The front end of a crawler's floating drum turns on this fixed axle, which stands in silty water; 200 a year are wanted. From the drum's end face (z outward), two 15 x 28 x 7 bearings in the drum lie at z -31 to -24 and -56 to -49 in a blind pot that ends at -91, two 25 x 35 x 7 lip seals fill z -17 to -3, and outside a carrier with a hexagonal hole, 17 across flats, from z 2 to 13 is clamped by an M16 x 1.5 nut 8 mm high. The drum's length changes with heat and water, so it must slide 3 mm each way on the axle; the bearings bring about 70 N sideways, and the fairing in front may take a blow towards the drum.

Grit under the seals' lips is what wears this part, so I turn it from 420 stainless, which can be hardened and ground on the 25 mm journal.

The load is small; bearings and seals set the diameters. The inner end is 14.97 mm across and slides in both inner rings. Its shoulder stops 3 mm short of the first ring, which leaves the drum its travel. A blow on the fairing closes that gap and ends on the bearing. The tip stands 2.5 mm past the last ring, so it still carries nearly the whole ring at full travel.

Cones down to 22.5 mm at both ends of the journal open the seals' lips during assembly. Outside, a hexagon clocks the carrier against a shoulder at z 2, followed by a rounded relief and the M16 thread.

A 10 mm bore lightens the inner end. It ends short of the wet hexagon, so no water can pass.

The model, in OpenSCAD:

```openscad
// Stub axle.

$fn = 96;
eps = 0.01;

AXLE_D = 25;
END_FLOAT = 3;
FRONT_BEARING = [15, 28, 7];
FRONT_BEARING_Z = -24;
FRONT_SPACER = 18;
FRONT_THRUST_Z = FRONT_BEARING_Z - 2 * FRONT_BEARING[2] - FRONT_SPACER;
AXLE_SHOULDER_Z = 2;
AXLE_TIP_Z = 22;
AXLE_HEX = 17;
AXLE_THREAD = 16;
STUB_BORE = 10;
SEAL_LEAD_D = 22.5;  // DIN 3760 lead-in for the lips
SEAL_LEAD_L = 3;
SLIP_FIT = 0.03;
LEG_Z = 13;

RELIEF_D = 13.7;  // thread relief, to the DIN 76 diameter
RELIEF_W = 4;
RELIEF_R = 1;
HEX_TOP = LEG_Z - RELIEF_W;

STUB_SEAT_D = FRONT_BEARING[0] - SLIP_FIT;
STUB_END_Z = FRONT_THRUST_Z - END_FLOAT + 0.5;
STUB_STOP_Z = FRONT_BEARING_Z + END_FLOAT;
STUB_BORE_DEPTH = -3 - STUB_END_Z;


// Thread, the round that takes the hexagon, and the cone that opens the seals' lips.
function axle_end(thread_chamfer = 1, hex_chamfer = 2.5) = [
    [AXLE_THREAD / 2 - thread_chamfer, AXLE_TIP_Z],
    [AXLE_THREAD / 2, AXLE_TIP_Z - thread_chamfer],
    [AXLE_THREAD / 2, HEX_TOP],
    [SEAL_LEAD_D / 2 - hex_chamfer, HEX_TOP],
    [SEAL_LEAD_D / 2, HEX_TOP - hex_chamfer],
    [SEAL_LEAD_D / 2, AXLE_SHOULDER_Z],
    [AXLE_D / 2, AXLE_SHOULDER_Z - SEAL_LEAD_L]
];

module axle_relief() {
    translate([RELIEF_D / 2, HEX_TOP])
        hull() {
            for (y = [RELIEF_R, RELIEF_W - RELIEF_R])
                translate([RELIEF_R, y]) circle(RELIEF_R);
            translate([RELIEF_R, 0]) square([AXLE_THREAD / 2 - RELIEF_R, RELIEF_W]);
        }
}

module axle_flats() {
    circle(r = (AXLE_HEX - 0.06) / 2 / cos(30), $fn = 6);
}

// Everything around the hexagon.
module axle_hexagon() {
    translate([0, 0, AXLE_SHOULDER_Z])
        linear_extrude(HEX_TOP - AXLE_SHOULDER_Z + eps)
            difference() {
                circle(AXLE_D);
                axle_flats();
            }
}

// It slides in both inner rings; a blow on the nose ends with its shoulder on the first of them.
module stub_axle_section() {
    seat = STUB_SEAT_D / 2;
    step = STUB_STOP_Z + 1.5;
    end_chamfer = 0.5;
    polygon(concat(axle_end(), [
        [AXLE_D / 2, step + SEAL_LEAD_L],
        [SEAL_LEAD_D / 2, step],
        [9, step],
        [9, STUB_STOP_Z],
        [seat, STUB_STOP_Z],
        [seat, STUB_END_Z + end_chamfer],
        [seat - end_chamfer, STUB_END_Z],
        [0, STUB_END_Z],
        [0, AXLE_TIP_Z]
    ]));
}

// A drilled hole with the cone of the drill's tip; it goes up from its place.
module drill(d, depth) {
    rotate_extrude()
        polygon([[0, -0.2], [d / 2, -0.2], [d / 2, depth], [0, depth + 0.3 * d]]);
}


difference() {
    rotate_extrude()
        difference() {
            stub_axle_section();
            axle_relief();
        }
    axle_hexagon();
    translate([0, 0, STUB_END_Z]) drill(STUB_BORE, STUB_BORE_DEPTH);
}
```
